The electronics of an underwater vehicle ride on a tray that slides into its round hull from the stern. This part holds the tray's far end, where no hand can reach.

- Hull: stainless steel 316, inside diameter 246 mm, open for welding at this stage. Datum is its axis.
- Tray end: a flat tongue 3 mm thick and 60 mm wide, its underside 3 mm above the axis when home. Its last 25 mm taper to a 16 mm tip. The part stands 28 to 30 mm behind that tip.
- The tongue arrives blind, about 1 mm low and up to 3 mm to either side.
- Load: half of a 2 kg tray at 3 g, about 30 N.
- Leads pass 80 to 95 mm above the axis, and bilge water below; leave both ways open.
- Dry air inside. 120 a year.

The load is small; the task is to catch a tongue nobody can see. A flat strip across the hull does it, laser-cut from 2 mm stainless steel 316 so that it welds to the shell without a change of metal. Its ends follow the bore with 0.2 mm of play.

The strip is 36 mm high, which leaves the hull open above and below. Its slot measures 61 × 3.6 mm: half a millimetre at each side of the tongue, and only 0.05 mm under it.

A plain slot would stop a tongue that comes 1 mm low. So the middle opens into a mouth 20 mm high and 24 mm wide, whose sides slope down to the slot. The 16 mm tip enters the mouth easily, and as the tongue widens, the slopes lift it to its height. At each end of the slot a short level land remains, and the tongue rests on these two. The laser cuts slot and mouth in the same pass.

The part in CadQuery (millimetres):

```python
"""Tray bearer. The sloping sides of its mouth lead the tray's pointed tongue into the slot."""

import cadquery as cq

HULL_D = 250
HULL_WALL = 2
HULL_R = HULL_D / 2
LINING_R = HULL_R - HULL_WALL
WELD_PLAY = 0.2
TRAY_T = 3
TRAY_TOP = 6
TONGUE_WIDTH = 60
TONGUE_TIP = 16
BEARER_HEIGHT = 36
BEARER_MOUTH = 20
BEARER_LAND = 4

middle, slot, land = TRAY_TOP - TRAY_T / 2, TRAY_T + 0.6, TONGUE_WIDTH / 2 - BEARER_LAND
mouth = [(land, slot / 2), (TONGUE_TIP / 2 + BEARER_LAND, BEARER_MOUTH / 2), (-TONGUE_TIP / 2 - BEARER_LAND, BEARER_MOUTH / 2), (-land, slot / 2)]

band = cq.Workplane("XY").center(0, middle).rect(HULL_D, BEARER_HEIGHT).extrude(HULL_WALL)
opening = cq.Workplane("XY", origin=(0, middle + 0.25, 0))
bearer = (
    cq.Workplane("XY")
    .circle(LINING_R - WELD_PLAY)
    .extrude(HULL_WALL)
    .intersect(band)
    .cut(opening.rect(TONGUE_WIDTH + 1, slot).extrude(HULL_WALL))
    .cut(opening.polyline(mouth + [(-x, -y) for x, y in mouth]).close().extrude(HULL_WALL))
)

result = bearer
```
